Samples in a 96-well plate must not dry out while they wait, yet sixteen steel tips of 0.8 mm diameter have to enter and leave the wells. Measured from the plate's centre, the wells form an 8 × 12 grid at 9 mm pitch; each is 6.4 mm wide at the mouth and about 5.5 mm at 2.5 mm depth, and the plate's flat top is 82 × 124 mm. A retainer snaps on over the plate and holds the seal down when the tips pull out: its flat underside lies 1.6 mm above the plate's top, and it has a 5.2 mm hole over each well. The part touches sample and buffer, is used once, and ships two to an instrument, 800 a year, with more sold as spares.

Each well needs its own seal that opens for a tip and shuts behind it. Silicone is soft enough for this and can be compression moulded as one mat, 76 × 112 × 1.6 mm.

Ninety-six plugs reach 2.5 mm into the wells. They taper from 6.5 to 5.7 mm, about 0.1 to 0.15 mm larger than the well along their depth, so they seal by a light squeeze.

A funnel in each plug narrows from 5 to 2.8 mm. It catches a tip up to 2.1 mm off centre, but leads it only to within 1 mm. It ends in a 0.5 mm membrane with a 2.4 mm slit, three times the tip's width. The tip must come within 0.4 mm of the slit's line, or it lands on uncut silicone. As drawn, the part does not ensure this: the plate has 0.27 mm of play each way in its base and the base 0.23 mm on the autosampler's deck, 0.5 mm together. The funnel must narrow to 1.4 mm instead, which leads the tip to within 0.3 mm, and the slit must be cut to the same 1.4 mm; a 0.8 mm tip needs 1.26 mm to pass without stretching it. The membrane wipes the tip as it leaves. Such a narrow slit cannot be moulded, so the ports are moulded shut and a gang of blades cuts them.

The part in FreeCAD (millimetres):

```python
"""Plate septum."""

import FreeCAD as App
import Part
from FreeCAD import Vector

WELL = 9
MEMBRANE, SLIT = 0.5, (2.4, 0.02)  # of the septa
MAT = 1.6


def block(xs, ys, zs, r=0):
    box = Part.makeBox(xs[1] - xs[0], ys[1] - ys[0], zs[1] - zs[0], Vector(xs[0], ys[0], zs[0]))
    if r:
        middle = (zs[0] + zs[1]) / 2
        box = box.makeFillet(r, [e for e in box.Edges if abs(e.CenterOfMass.z - middle) < 1e-6])
    return box


def septum_ports(body, spots, floor, top, slit):
    """Funnels whose thin floors are slit with a blade after moulding: they wipe the tips, and close behind them."""
    height = top - floor - MEMBRANE
    body = body.cut([Part.makeCone(1.4, 2.5, height, Vector(x, y, floor + MEMBRANE)) for x, y in spots])
    if slit:
        length, width = SLIT
        body = body.cut([
            block(
                (x - length / 2, x + length / 2),
                (y - width / 2, y + width / 2),
                (floor - 1.5 * MEMBRANE, floor + 1.5 * MEMBRANE),
            )
            for x, y in spots
        ])
    return body


slit = True

spots = [(WELL * (i - 3.5), WELL * (j - 5.5)) for i in range(8) for j in range(12)]

septum = block((-38, 38), (-56, 56), (0, MAT), r=3)
septum = septum.multiFuse([Part.makeCone(2.85, 3.25, 2.5, Vector(x, y, -2.5)) for x, y in spots])
septum = septum.removeSplitter()
septum = septum_ports(septum, spots, -2.5, MAT, slit)

result = septum
Part.show(result)
```
